Needed: the piece between the two crossing root axes of a robotic thumb, 20 a year, open to dry indoor air.

Datum: bend axis along y, z toward the thumb's tip (mm).
- Bend axis: turns with a 4 mm pin that has one flat 1.6 from its centre, between fork faces 9.8 apart.
- Drive link: two bars 7 apart, with a 2.02 pin at x -6.70, z 8.73, which must turn freely here.
- Sideways axis: along x at z 19. The thumb's housing on it is 9.6 wide, centred at x -4.5, and holds a wheel of 8.83 diameter. The thumb swings 53° toward +y and 10° toward -y, and the housing's flat nose, 8.4 wide and on the -y side, reaches 5 back from the axis. The wheel's pin must not turn in this part. At +x it ends in a 4 mm head with four flats 3.2 apart, at -x in a 2.02 round.
- Stop: at 54.5° this part meets a flat on the housing, 3.2 off the sideways axis and 4 to 5.5 out from it.
- Loads: 253 N from the link, 0.85 N m about the sideways axis.

Two axes at right angles, 19 mm apart, suggest a hub at one end and a fork at the other. The fork's ears are only 1.4 mm thick, so I choose steel, about three times as stiff as aluminium; 420 stainless needs no coating in open air. It is milled from a block, and the shaped bores are broached.

The ears stand 9.8 mm apart, which leaves the housing 0.1 mm a side. One has a square hole for the pin's head, the other a round one. The slot's floor lies 6.5 mm behind the axis. The wheel's radius is only 4.4 mm, but at 10° toward -y the housing's nose comes 5.7 mm back over the 6.8 mm wide floor, which leaves 0.8 mm. The floor meets the ears in 1.5 mm rounds, and there the 8.4 mm wide nose has only 0.45 mm left.

The link's eye is 6.8 mm wide, so 253 N press on its 2 mm pin with about 19 MPa. Its 2.05 mm hole leaves the pin free. Collars at the hub are 9.7 mm over their faces, for 0.05 mm of play at each fork cheek.

A beak on the ears reaches 5.5 mm out from the sideways axis and meets the housing's flat at 54.5°.

CAD program (CadQuery, mm):

```python
"""Thumb cross."""

import math
import cadquery as cq

THUMB_RANGES = ((0, 90), (-10, 53), (-25, 90), (-25, 90))
OVERRUN = 1.5  # degrees from the end of a range to its metal stop
THUMB_REACH = 19
THUMB_SHIFT = -4.5
CRANK = 11
CRANK_LEAN = 37.5
LUG = (-CRANK * math.sin(math.radians(CRANK_LEAN)), CRANK * math.cos(math.radians(CRANK_LEAN)))
FINGER_PIN_D, FINGER_PIN_PILOT = 3, 2.02
KNUCKLE_PIN_D, KNUCKLE_PIN_FLAT, KNUCKLE_PIN_KEY = 4, 1.6, 4.85
PIN_HEAD, PIN_SQUARE, PIN_LEAD = 4, 3.2, 0.2  # the finger pin's head, across corners and flats
PRESS = 0.02
LINK_PIN_D, LINK_PIN_PLAY = 2, 0.05  # the link's holes, and what the eyes are wider
CORNER = 1.5
LEAD_IN = 0.3
EAR_IN, EAR_OUT, EAR_R = 4.9, 6.3, 3.2
BEAK = 5.5
HUB_R, HUB, COLLAR_D, COLLAR = 3, 4.7, 5.4, KNUCKLE_PIN_KEY
LUG_R = 2.3
LUG_W = 3.4


def lead_in(at, out, d, size=LEAD_IN):
    base = cq.Vector(*at) - cq.Vector(*out) * size
    return cq.Solid.makeCone(d / 2, d / 2 + size, size, pnt=base, dir=cq.Vector(*out))


def keyed_bore():
    """The pin's bore along the bend axis, with its flat toward +z; the pin comes in from +y."""
    r = (KNUCKLE_PIN_D - PRESS) / 2
    half_flat = math.sqrt(r**2 - KNUCKLE_PIN_FLAT**2)
    return (
        cq.Workplane("XZ")
        .moveTo(-half_flat, KNUCKLE_PIN_FLAT)
        .lineTo(half_flat, KNUCKLE_PIN_FLAT)
        .threePointArc((0, -r), (-half_flat, KNUCKLE_PIN_FLAT))
        .close()
        .extrude(COLLAR, both=True)
    )


def beak(limit):
    """The point of an ear, toward the thumb's tip; its flank is the stop of the sideways swing."""
    return (
        cq.Workplane(cq.Plane(origin=(near, 0, THUMB_REACH), xDir=(0, 0, 1), normal=(-1, 0, 0)))
        .polyline([(0, -EAR_R), (BEAK, -EAR_R), (BEAK, 1 - EAR_R), (2, 2)])
        .close()
        .extrude(near - far)
        .rotate((0, 0, THUMB_REACH), (-1, 0, THUMB_REACH), limit + OVERRUN)
    )


near, far = THUMB_SHIFT + EAR_OUT, THUMB_SHIFT - EAR_OUT

cross = (
    cq.Workplane("XZ")
    .polyline([(near, 0), (near, THUMB_REACH), (far, THUMB_REACH), (far, 9.5), (-1.5, -1)])
    .close()
    .extrude(LUG_W, both=True)
    .edges("|Y")
    .edges(cq.selectors.NearestToPointSelector((far, 0, 9.5)))
    .fillet(3)
)
cross = cross.union(cq.Workplane("XZ").circle(HUB_R).extrude(HUB, both=True))
cross = cross.union(
    cq.Workplane("YZ", origin=(far, 0, THUMB_REACH)).circle(LUG_W).extrude(near - far)
)
cross = cross.union(beak(THUMB_RANGES[1][1]))

# The gap between the ears
gap_height = THUMB_REACH + 6.5
cross = cross.cut(
    cq.Workplane("XY")
    .box(2 * EAR_IN, 2 * HUB, gap_height)
    .edges("|Y")
    .fillet(CORNER)
    .translate((THUMB_SHIFT, 0, THUMB_REACH - 6.5 + gap_height / 2))
)

# The collars and the pin's bore on the bend axis, and the eye for the link
cross = (
    cross.union(cq.Workplane("XZ").circle(COLLAR_D / 2).extrude(COLLAR, both=True))
    .union(cq.Workplane("XZ").center(*LUG).circle(LUG_R).extrude(LUG_W, both=True))
    .cut(cq.Workplane("XZ").center(*LUG).circle((LINK_PIN_D + LINK_PIN_PLAY) / 2).extrude(HUB, both=True))
    .cut(keyed_bore())
    .cut(lead_in((0, COLLAR, 0), (0, 1, 0), 2 * (KNUCKLE_PIN_FLAT + PIN_LEAD - LEAD_IN)))
)

# A square for the finger pin's head in the ear on +x, and a round hole for its pilot in the other
ears = cq.Workplane("YZ", origin=(THUMB_SHIFT, 0, THUMB_REACH))
head = (
    ears.circle((PIN_HEAD - PRESS) / 2)
    .extrude(EAR_OUT)
    .intersect(
        cq.Workplane("YZ", origin=(THUMB_SHIFT, 0, THUMB_REACH))
        .rect(PIN_SQUARE - PRESS, PIN_SQUARE - PRESS)
        .extrude(EAR_OUT)
    )
)
pilot = (
    cq.Workplane("YZ", origin=(far, 0, THUMB_REACH))
    .circle((FINGER_PIN_PILOT - PRESS) / 2)
    .extrude(EAR_OUT)
)
cross = (
    cross.cut(head)
    .cut(pilot)
    .cut(lead_in((near, 0, THUMB_REACH), (1, 0, 0), FINGER_PIN_D))
)

result = cross
```
